A cast-resin ring transformer needs a support on each of its two faces to hold it to a cubicle floor; 12,000 supports are needed a year. Taking the window's centre as datum, the floor is 87 mm below. The face has four M4 threads on a 125 mm square and a round lip of 115 mm outside diameter. The resin body is 170 mm square with corners clipped by 31 mm. Its face has two relief grooves, 1.6 mm deep and 35 mm long, 78.5 mm up and 32 mm to either side.

M6 bolts go into the floor, which is drilled to suit, and the support may reach 23.5 mm out from the face. While the opposite support is still loose, this one alone must take 200 N along the window's axis, acting at the centre. The air can be damp.

One support may have to carry 200 × 87 = 17.4 N·m at the floor. An L of 2.5 mm DC01 sheet, 170 mm wide, then sees about 107 MPa across its slots and 130 MPa beside its hole, against 140 MPa allowed. At 2 mm the slots would see 167 MPa.

The plate is blanked, pierced and formed, then zinc plated against damp. It is symmetrical, so the same part fits either face.

The foot turns outward and reaches 23.5 mm from the body, where a spanner can get at the bolts. Its two slots are 6.6 mm wide and 10.5 mm long, and are pierced after forming, 2.75 mm beyond the bend. Two gussets stiffen the bend. Two beads, pressed 1 mm deep, stiffen the strip above the window and sit in the body's grooves.

The 116 mm hole clears the lip by 0.5 mm all round. The 4.8 mm screw holes leave play for levelling.

The model, in OpenSCAD:

```openscad
// Foot plate.

$fn = 96;

WIDTH = 170;
DEPTH = 53;
WINDOW_Z = 87;
SHEET = 2.5;
BEND_R = 1.5;
BASE = 100;
PLATE_CLIP = 32;
PLATE_R = 2;
PLATE_HOLE_D = 116;
SCREW_PITCH = 125;  // the rear plate has the same four screws
SCREW_HOLE_D = 4.8;
SLOT_L = 10.5;  // for M6 bolts, ISO 273
SLOT_W = 6.6;
SLOT_PITCH = 60;
SLOT_ROWS = 77;
BEAD_L = 28;
BEAD_R = 2;
BEAD_DEPTH = 1;
BEAD_PITCH = 64;
BEAD_Y = 78.5;
GUSSET_LEG = 4.5;
GUSSET_R = 3;
GUSSET_FLANK = 35;
GUSSET_PITCH = 80;
FOOT_L = (BASE - DEPTH) / 2;
eps = 0.01;

// The two long beads near the top, at a radius r from their axes; z = 0 is the plate's back.
module beads(r) {
    end = BEAD_L / 2;
    for (x = [-1, 1] * BEAD_PITCH / 2)
        translate([x, BEAD_Y, SHEET + BEAD_R - BEAD_DEPTH])
            rotate([0, 90, 0])
                rotate_extrude()
                    intersection() {
                        hull()
                            for (y = [-end, end])
                                translate([0, y]) circle(r);
                        translate([0, -end - r]) square([r, 2 * (end + r)]);
                    }
}

// The two ridges across the bend, with a crest of radius r.
module gussets(r) {
    centre = GUSSET_LEG / sqrt(2) - GUSSET_R;
    height = centre + r / sin(GUSSET_FLANK);
    half = (height + 2 * SHEET) * tan(GUSSET_FLANK);
    for (x = [-1, 1] * GUSSET_PITCH / 2)
        translate([x, SHEET - WINDOW_Z, SHEET])
            rotate([45, 0, 0])
                linear_extrude(4 * GUSSET_LEG, center = true)
                    hull() {
                        translate([0, centre]) circle(r);
                        polygon([[-half, -2 * SHEET], [half, -2 * SHEET], [0, centre]]);
                    }
}

// All that lies in front of the plate's back (t = SHEET) or face (t = 0), with its bend, beads and gussets.
module press_side(t, margin = 0) {
    r = BEND_R + t;
    w = WINDOW_Z + WIDTH / 2 - SHEET + t + margin;
    h = FOOT_L - SHEET + t + margin;
    difference() {
        union() {
            rotate([90, 0, 90])
                linear_extrude(WIDTH + 2 * margin, center = true)
                    translate([SHEET - t - WINDOW_Z, SHEET - t])
                        hull() {
                            translate([r, r]) circle(r);
                            translate([r, 0]) square([w - r, h]);
                            translate([0, r]) square([w, h - r]);
                        }
            beads(BEAD_R + t);
        }
        gussets(GUSSET_R - t);
    }
}

module outline() {
    inset = PLATE_R * tan(22.5);
    linear_extrude(2 * FOOT_L, center = true)
        difference() {
            hull() {
                for (side = [-1, 1]) {
                    translate([side * (WIDTH / 2 - PLATE_R), WIDTH / 2 - PLATE_CLIP - inset])
                        circle(PLATE_R);
                    translate([side * (WIDTH / 2 - PLATE_CLIP - inset), WIDTH / 2 - PLATE_R])
                        circle(PLATE_R);
                }
                translate([-WIDTH / 2, -WINDOW_Z]) square([WIDTH, WINDOW_Z]);
            }
            circle(d = PLATE_HOLE_D, $fn = 360);
            for (x = [-1, 1] * SCREW_PITCH / 2, y = [-1, 1] * SCREW_PITCH / 2)
                translate([x, y]) circle(d = SCREW_HOLE_D);
        }
}

// The foot seen from the front, with its two free corners rounded.
module foot_outline() {
    rotate([90, 0, 0])
        linear_extrude(2 * WIDTH, center = true)
            hull() {
                for (side = [-1, 1])
                    translate([side * (WIDTH / 2 - PLATE_R), FOOT_L - PLATE_R])
                        circle(PLATE_R);
                translate([-WIDTH / 2, -FOOT_L]) square([WIDTH, FOOT_L]);
            }
}

module plate() {
    intersection() {
        difference() {
            press_side(SHEET, SHEET);
            press_side(0, 2 * SHEET);
        }
        outline();
        foot_outline();
    }
}

module slots() {
    for (x = [-1, 1] * SLOT_PITCH / 2)
        translate([x, -WINDOW_Z - eps, (SLOT_ROWS - DEPTH) / 2])
            rotate([-90, 0, 0])
                linear_extrude(SHEET + 2 * eps)
                    hull()
                        for (y = [-1, 1] * (SLOT_L - SLOT_W) / 2)
                            translate([0, y]) circle(d = SLOT_W);
}

difference() {
    plate();
    slots();
}
```
